Spacer between a welding robot's tool flange and the torch holder, which also carries a seam camera. Datum: the flange's face and axis; angles from the flange's dowel.

- Flange: 50 mm pilot, 3 mm deep; 4 mm dowel on a 66 mm circle, standing 4 mm out.
- Torch holder: seats 41 mm out, with a 50 mm spigot 2.8 mm long and, on the same circle at −110°, a 4 mm hole 5 mm deep for a dowel pressed into the mount. Its four M5 screws, on that circle from 45°, go on into the flange.
- A 30 mm cable runs through; three 4 mm leads beside it must get out sideways.
- Camera arm: flat seat 37 mm from the axis at −90°, two M5 screws at 11 and 31 mm, two 4 mm pins at (−9, 8) and (9, 33) mm across and along; the second pin has a 5.6 mm collar, 1 mm high.
- Load: 54 N m bending.
- Spatter; 400 a year.

Mass here loads every axis of the robot, so the mount is 6061-T6, turned from 80 mm bar and milled from four sides.

It is a ring with a 43 mm bore: the cable takes 30 mm and the leads lie beside it. Three windows, 26 × 22 mm, let the leads out. They stand at 0°, 90° and 180°, so the four screws, at 45° and so on, run through solid pillars between them. Bending is worst in the plane of two opposite screws, where one of them carries about 54/0.066 ≈ 820 N, which is little for M5.

The fourth side stays closed for the camera. Its flat, 37 mm from the axis, leaves 15.5 mm of wall, enough for M5 threads 11 mm deep that do not break into the bore. The collared pin gets a 6 mm counterbore so that the arm lies flat. A 49.95 mm spigot centres the mount on the flange, and a 50 mm recess centres the torch holder.

The part in CadQuery (millimetres):

```python
"""Torch mount."""

import math
import cadquery as cq

flange_offset = 90
play = 0.05                  # off the spigot's diameter; twice this is left over a pin's collar
lead_in = 0.5
dowel_d, dowel_depth = 4, 6  # of the small dowels, and of their holes
pin_collar = 1               # height of a diamond pin's collar, and ledge of the seat round it
pitch_of = {3: 0.5, 4: 0.7, 5: 0.8, 6: 1.0, 8: 1.25, 10: 1.5, 12: 1.75, 16: 2.0}
clear_of = {3: 3.4, 4: 4.5, 5: 5.5, 6: 6.6, 8: 9, 10: 11, 12: 13.5, 16: 17.5}


def holes(workplane, spots, d, depth, drill, drilled):
    """Holes from their mouths inward: d wide to depth, and the drill's full diameter to drilled."""
    r, core = d / 2, drill / 2
    tip = drilled + core * math.tan(math.radians(20))
    hole = (
        cq.Workplane("XZ")
        .polyline([(0, 0.5), (r, 0.5), (r, -depth), (core, -depth), (core, -drilled), (0, -tip)])
        .close()
        .revolve(360, (0, 0, 0), (0, 1, 0))
        .val()
    )
    return workplane.pushPoints(spots).eachpoint(lambda loc: hole.moved(loc), True)


def reamed(workplane, spots, d, depth):
    return holes(workplane, spots, d, depth, d - 0.2, depth + 1)


def tapped(workplane, spots, d, depth):
    return holes(workplane, spots, d, depth, d - pitch_of[d], depth + 3 * pitch_of[d])


j6_bore = 43
tool_circle = 66
tool_pilot = 50
mount_front = 131
mount_length, mount_d, mount_flat = mount_front - flange_offset, 80, 37
camera_arm_spots, camera_arm_dowels = (11, 31), ((-9, 8), (9, 33))  # along the mount; across and along
torch_dowel_angle = math.radians(-110)
torch_dowel_spot = (tool_circle / 2 * math.cos(torch_dowel_angle), tool_circle / 2 * math.sin(torch_dowel_angle))

spigot_r, mount_r = (tool_pilot - play) / 2, mount_d / 2
bore_r, pilot_r = j6_bore / 2, tool_pilot / 2
torch_mount_profile = [
    (spigot_r - lead_in, -2.8), (spigot_r, -2.8 + lead_in),
    (spigot_r, 0),
    (mount_r - lead_in, 0), (mount_r, lead_in),
    (mount_r, mount_length - lead_in), (mount_r - lead_in, mount_length),
    (pilot_r + lead_in, mount_length), (pilot_r, mount_length - lead_in),
    (pilot_r, mount_length - 3),
    (bore_r + lead_in, mount_length - 3), (bore_r, mount_length - 3 - lead_in),
    (bore_r, -2.8 + lead_in), (bore_r + lead_in, -2.8),
]

back = cq.Plane(origin=(0, 0, 0), xDir=(1, 0, 0), normal=(0, 0, -1))
flat_origin = (0, -mount_flat, 0)

piece = cq.Workplane("XZ").polyline(torch_mount_profile).close().revolve(360, (0, 0, 0), (0, 1, 0))

# windows
window = (
    cq.Workplane("YZ", origin=(mount_r - 25, 0, 22))
    .rect(22, 26)
    .extrude(25 + 0.5)
    .edges("|X")
    .fillet(4.5)
)
for angle in (0, 90, 180):
    piece = piece.cut(window.rotate((0, 0, 0), (0, 0, 1), angle))

# camera flat
piece = piece.cut(
    cq.Workplane("XZ", origin=flat_origin)
    .center(0, mount_length / 2)
    .rect(40, mount_length + 20)
    .extrude(mount_r - mount_flat + 0.5)
)

# screw holes
piece = piece.cut(
    cq.Workplane("XY", origin=(0, 0, -0.5))
    .polarArray(tool_circle / 2, 45, 360, 4)
    .circle(clear_of[5] / 2)
    .extrude(mount_length + 1)
)

# dowel
piece = piece.cut(reamed(cq.Workplane(back), [(tool_circle / 2, 0)], dowel_d, 5))

# torch dowel
piece = piece.cut(
    reamed(cq.Workplane("XY", origin=(0, 0, mount_length)), [torch_dowel_spot], dowel_d, dowel_depth)
)

# a diamond pin's collar is caught in its seat by the piece that the pin locates
piece = piece.cut(
    cq.Workplane("XZ", origin=flat_origin)
    .pushPoints(camera_arm_dowels[1:])
    .circle(dowel_d / 2 + pin_collar)
    .extrude(-(pin_collar + 2 * play))
)

# camera arm dowels
piece = piece.cut(
    reamed(cq.Workplane("XZ", origin=flat_origin), camera_arm_dowels, dowel_d, dowel_depth)
)

# camera arm screws
piece = piece.cut(
    tapped(cq.Workplane("XZ", origin=flat_origin), [(0, z) for z in camera_arm_spots], 5, 11)
)

result = piece
```
